- The fixed half of the hinge of a drone's folding arm.
- Datum: the hinge pin's axis is y; z runs outward along the open arm.
- Body: flat seat at z -37 with a 9.5 mm hole in its middle and four M4 threads at x ±7.3, y ±5.5. A cable seal of 7.5 mm passes the middle.
- Pin: 5 x 32 mm, fixed here.
- Arm: at the pin its tongue reaches from x -11.5 to 10 and is milled 15.2 mm wide. From z 6.5 outward it is as forged, 17 mm wide at first. Each of its forged sides leans out by 1.1 degrees. It folds 117 degrees toward +x, and must stop at both ends.
- Springs of 12.5 mm on the pin push outward with 660 N, on faces 21.4 mm apart.
- A locking sleeve slides over the outside, 32 mm at most. It wedges on a cone from 32 mm at z 28 to 30.6 at z 34.
- Load: 40 N, square to the arm and 323 mm from the pin. It leans 20 degrees from the pin's axis toward +x, the way that the arm folds.
- Outdoors. 40,000 a year.

The hinge needs a true cone, parallel cheeks and a tight pin, all in one piece that takes 12.9 N m in flight. Forged 6061-T6 brings the channel near to shape. Turning, milling and reaming finish the faces that matter.

The outside is a 32 mm round with the cone at its end. The channel is open toward +x from z -19.9 outward. Its back, at x -11.5, stops the open arm. The lower edge of its mouth stops the folded one at 117 degrees.

The cheeks are milled 21.4 mm apart for the springs, with a 0.7 mm lead-in. That leaves 5.3 mm of metal at the pin. If the cheeks took the whole moment, each would carry 12,900 / 25.7 = 502 N on about 61 mm², or 8 MPa. The load's lean also turns the arm toward its fold, with 40 x sin 20° x 323 = 4,420 N mm. The sleeve holds that on the cone, and it bends the cheeks, with their 5,060 mm⁴, by another 4,420 x 11.9 / 5,060 = 10 MPa. In flight that is under 20 MPa in all. The springs bend the cheeks harder. Their 660 N acts 11 mm from the channel's rounded back corners, where 2.5 mm of metal is left. Spread over about 40 mm of the root's length, that gives 660 x 11 / (40 x 2.5² / 6) = 174 MPa. Even with the flight's share added it stays under 200 MPa, and the alloy yields at about 275.

The pin's hole is reamed to 4.988 mm for a press fit. A 9.4 mm spigot centres the root on its seat. Four screws go down inside the channel to spot faces on a 5 mm floor, and the cable passes between them.

CAD program (CadQuery, mm):

```python
"""Front root."""

import math
import cadquery as cq

FORGE_DRAFT = 1.1
PIN, FOLD = 37, 117
ROOT_D, ROOT_END, ROOT_FLOOR = 32, 34, 5
SPOT_FACE, SPOT_DEPTH, MOUTH_CHAMFER = 8, 0.5, 0.7  # the seats of the root screws, and the lead-in for the hinge springs
CHANNEL_BACK, CHANNEL_CHEEK, CHANNEL_R = 11.5, 9.7, 4.6  # at the pin
ROOT_SPIGOT = 9.5
SPIGOT_LENGTH = 2
ROOT_WAY = 7.5
ROOT_SCREWS = [(x, y) for x in (-7.3, 7.3) for y in (-5.5, 5.5)]
TONGUE_EDGE = 10
TONGUE_END = 37
PIN_D = 5
BUSH_FLANGE = 12.6
FACED_CHANNEL = 10.7
FACED_REACH = 6.5
FACING_R = 5
WEDGE = [(ROOT_D / 2, ROOT_END - 6), (15.3, ROOT_END)]  # the cone on which the sleeve draws tight


def tan(angle):
    return math.tan(math.radians(angle))


def sin(angle):
    return math.sin(math.radians(angle))


def cos(angle):
    return math.cos(math.radians(angle))


def rib(x, top, length, width, depth, r, draft=0):
    """A block that hangs down from its top and narrows by its draft."""
    section = cq.Sketch().rect(length, width).vertices().fillet(r)
    return (
        cq.Workplane(cq.Plane((x, 0, top), (1, 0, 0), (0, 0, -1)))
        .placeSketch(section)
        .extrude(depth, taper=draft)
    )


def channel(back, edge, cheek, top, bottom, r=CHANNEL_R):
    """A length of the hinge's drafted section; its sizes hold at the pin."""
    grow = top * tan(FORGE_DRAFT)
    return rib((edge - back) / 2, top, back + edge + 2 * grow, 2 * (cheek + grow), top - bottom, r, FORGE_DRAFT)


spigot, end = ROOT_SPIGOT / 2 - 0.05, -PIN - SPIGOT_LENGTH
root = (
    cq.Workplane("XZ")
    .polyline([
        (0, end), (spigot - 0.4, end), (spigot, end + 0.4), (spigot, -PIN),
        (ROOT_D / 2, -PIN), *WEDGE, (0, ROOT_END),
    ])
    .close()
    .revolve(360, (0, 0, 0), (0, 1, 0))
)

stop = (TONGUE_EDGE + 0.45 - ROOT_D / 2 * cos(FOLD)) / sin(FOLD)  # where the folded tongue meets the mouth's edge
seat_r = CHANNEL_R - (TONGUE_END + stop) * tan(FORGE_DRAFT)
root = root.cut(
    channel(CHANNEL_BACK, CHANNEL_BACK, CHANNEL_CHEEK, -stop, ROOT_FLOOR + SPOT_DEPTH - PIN, seat_r)
).cut(
    channel(CHANNEL_BACK, 25, CHANNEL_CHEEK, TONGUE_END, -stop)
)

# the faced channel and its chamfered mouth
faced_x = ROOT_D / 2 - BUSH_FLANGE / 2 - FACING_R
root = root.cut(
    rib(faced_x, ROOT_END, ROOT_D, 2 * FACED_CHANNEL, ROOT_END + FACED_REACH, FACING_R)
).cut(
    rib(faced_x, ROOT_END, ROOT_D + 2 * MOUTH_CHAMFER, 2 * (FACED_CHANNEL + MOUTH_CHAMFER), 1, FACING_R + MOUTH_CHAMFER, 45)
)

way = (
    cq.Workplane("XY", origin=(0, 0, end))
    .circle(ROOT_WAY / 2)
    .extrude(SPIGOT_LENGTH + ROOT_FLOOR + SPOT_DEPTH)
)
spot_faces = (
    cq.Workplane("XY", origin=(0, 0, ROOT_FLOOR - PIN))
    .pushPoints(ROOT_SCREWS)
    .circle(SPOT_FACE / 2)
    .extrude(PIN + ROOT_END)
)
pin_hole = cq.Workplane("XZ").circle((PIN_D - 0.012) / 2).extrude(17, both=True)
screw_holes = (
    cq.Workplane("XY", origin=(0, 0, -PIN))
    .pushPoints(ROOT_SCREWS)
    .circle(4.3 / 2)
    .extrude(ROOT_FLOOR + 0.2)
)

result = root.cut(way).cut(spot_faces).cut(pin_hole).cut(screw_holes)
```
